Design the output arm of a hobby servo, the piece to which users hook their linkages. Heights count from the foot of the output spline.
- Spline: 25 teeth, 5.9 mm outside, 5.4 at the roots, 3.9 high. The arm goes on by hand and carries the full torque without slack.
- A 2.6 x 8 mm screw, head up to 5.6 across, holds it down into a hole 7.3 deep in the shaft.
- The case has a collar of 9.4 bore round the spline, up to 0.4 high; the rest of the arm stays above that.
- 1.3 mm linkage wires hook in at several radii, 14 mm the largest.
- Stall torque 0.36 N m, either way.
- The user must be able to set the arm's angle in steps of 3 degrees or finer.
- Top no higher than 8 mm.
- Dry or humid air, -15 to 70 °C. Yearly need: 200,000.

One spline tooth is 14.4 degrees, far coarser than the 3 degrees asked. Six equal arms solve this: 6 and 25 share no factor, so some arm always lies within a grid of 360 / 150 = 2.4 degrees.

- Each arm has 1.5 mm holes at 8, 11 and 14 mm.
- At stall the outer hole carries 0.36 / 0.014 = 26 N. Where the arm leaves its neighbours it is 7.5 mm wide and 2.5 thick, and bends with about 8 MPa. Unfilled PBT takes that easily, and gives a little when the spline is pushed in.
- The splined socket is 0.04 mm tight, with a cone to start it. The hub is 8.8 mm across and clears the collar by 0.3.
- The arm is of unfilled PBT so that the socket stays tight in humid air. PA6 grows there by about 1.5%, or 0.09 mm across the spline, while the shaft's PBT-GF30 hardly grows, so an arm of PA6 would get about 0.05 mm of slack. With PBT, damp and 70 °C together take only about 0.03 of the 0.04 mm.
- The screw's head sits in a 5.9 mm recess over a 1.2 mm floor, so the screw goes 6.8 mm into the shaft and stays 0.5 off the bottom.
- A ring groove in the top, 0.9 deep, thins the hub.

It is injection moulded, parted under the arms.

The part in CadQuery (millimetres):

```python
"""Star horn. Its origin is at the foot of the spline; SPLINE_Z, SPLINE_TOP and HORN_TOP count from the underside of the servo's case."""

import math
import cadquery as cq

DRAFT = 0.5
SPLINE_TEETH, SPLINE_D, SPLINE_ROOT, SPLINE_Z, SPLINE_TOP = 25, 5.9, 5.4, 37.6, 41.5  # 25T servo spline
HORN_TOP = 43.8
HORN_T = 2.5
HORN_ARMS, HORN_HOLES, HORN_HOLE = 6, (8, 11, 14), 1.5
HORN_TIP_R, HORN_NOTCH_R, HORN_HUB_D = 2.35, 7.5, 8.8
HORN_GROOVE, HORN_GROOVE_DEPTH, HORN_RING_H = (7, 9.3), 0.9, 0.3
HORN_RECESS, HORN_RECESS_DEPTH, HORN_SCREW_HOLE = 5.9, 1.4, 2.9
SPLINE_PRESS = 0.04  # for unfilled PBT; PA6 would outgrow it in humid air


def level(z):
    return cq.Workplane("XY", origin=(0, 0, z))


def polar(radius, degrees):
    return cq.Vector(radius * math.cos(math.radians(degrees)), radius * math.sin(math.radians(degrees)))


def drafted(corners, depth, angle=DRAFT):
    """The counterclockwise outline at z = 0, extruded up by depth and narrowing by the draft."""
    inset, n = depth * math.tan(math.radians(angle)), len(corners)
    inward = [cq.Vector(0, 0, 1).cross(corners[(k + 1) % n] - corners[k]).normalized() for k in range(n)]
    top = []
    for k in range(n):
        a, b = inward[k - 1], inward[k]
        top.append(corners[k] + (a + b) * (inset / (1 + a.dot(b))) + cq.Vector(0, 0, depth))
    outlines = [corners, top] + [[corners[k - 1], corners[k], top[k], top[k - 1]] for k in range(n)]
    faces = [cq.Face.makeFromWires(cq.Wire.makePolygon(points, close=True)) for points in outlines]
    return cq.Workplane(obj=cq.Solid.makeSolid(cq.Shell.makeShell(faces)))


def spline_outline(grow, tooth_at):
    step, corners = 360 / SPLINE_TEETH, []
    for k in range(SPLINE_TEETH):
        for d, part in ((SPLINE_ROOT, -0.38), (SPLINE_D, -0.14), (SPLINE_D, 0.14), (SPLINE_ROOT, 0.38)):
            corners.append(polar((d + grow) / 2, tooth_at + (k + part) * step))
    return corners


height = HORN_TOP - SPLINE_Z
tip, notch = cq.Vector(HORN_HOLES[-1], 0), polar(HORN_NOTCH_R, 180 / HORN_ARMS)
reach = notch - tip
touch = tip + polar(HORN_TIP_R, math.degrees(math.atan2(reach.y, reach.x) - math.acos(HORN_TIP_R / reach.Length)))
touch_r, touch_at = touch.Length, math.degrees(math.atan2(touch.y, touch.x))

star = level(height - HORN_T).moveTo(notch.x, -notch.y)
for k in range(HORN_ARMS):
    arm_at = k * 360 / HORN_ARMS
    start, end = polar(touch_r, arm_at - touch_at), polar(touch_r, arm_at + touch_at)
    corner = polar(HORN_NOTCH_R, arm_at + 180 / HORN_ARMS)
    star = (
        star.lineTo(start.x, start.y)
        .threePointArc(polar(HORN_HOLES[-1] + HORN_TIP_R, arm_at), end)
        .lineTo(corner.x, corner.y)
    )
horn = star.close().extrude(HORN_T).faces(">Z").edges().fillet(0.2)

hub_h = height - HORN_T
hub_foot_r = HORN_HUB_D / 2 - hub_h * math.tan(math.radians(DRAFT))
horn = horn.union(cq.Workplane(obj=cq.Solid.makeCone(hub_foot_r, HORN_HUB_D / 2, hub_h)))
for radius in HORN_HOLES:
    horn = horn.cut(level(height).polarArray(radius, 0, 360, HORN_ARMS).circle(HORN_HOLE / 2).extrude(-HORN_T))

# Groove, raised ring, recess and hole for the horn screw
horn = horn.cut(level(height).circle(HORN_GROOVE[1] / 2).circle(HORN_GROOVE[0] / 2).extrude(-HORN_GROOVE_DEPTH))
horn = horn.union(level(height).circle(HORN_GROOVE[0] / 2).extrude(HORN_RING_H))
horn = horn.faces(">Z").workplane().cboreHole(HORN_SCREW_HOLE, HORN_RECESS, HORN_RECESS_DEPTH)
horn = horn.faces(">Z").edges().fillet(0.2)
horn = (
    horn.edges("%CIRCLE")
    .filter(lambda e: abs(e.radius() - HORN_HUB_D / 2) < 0.01)
    .fillet(0.5)
)

# 25T spline socket with its lead-in
horn = horn.cut(drafted(spline_outline(-SPLINE_PRESS, 0), SPLINE_TOP - SPLINE_Z))
horn = horn.cut(cq.Workplane(obj=cq.Solid.makeCone(SPLINE_D / 2 + 0.1, SPLINE_ROOT / 2 - 0.15, 0.5)))

result = horn
```
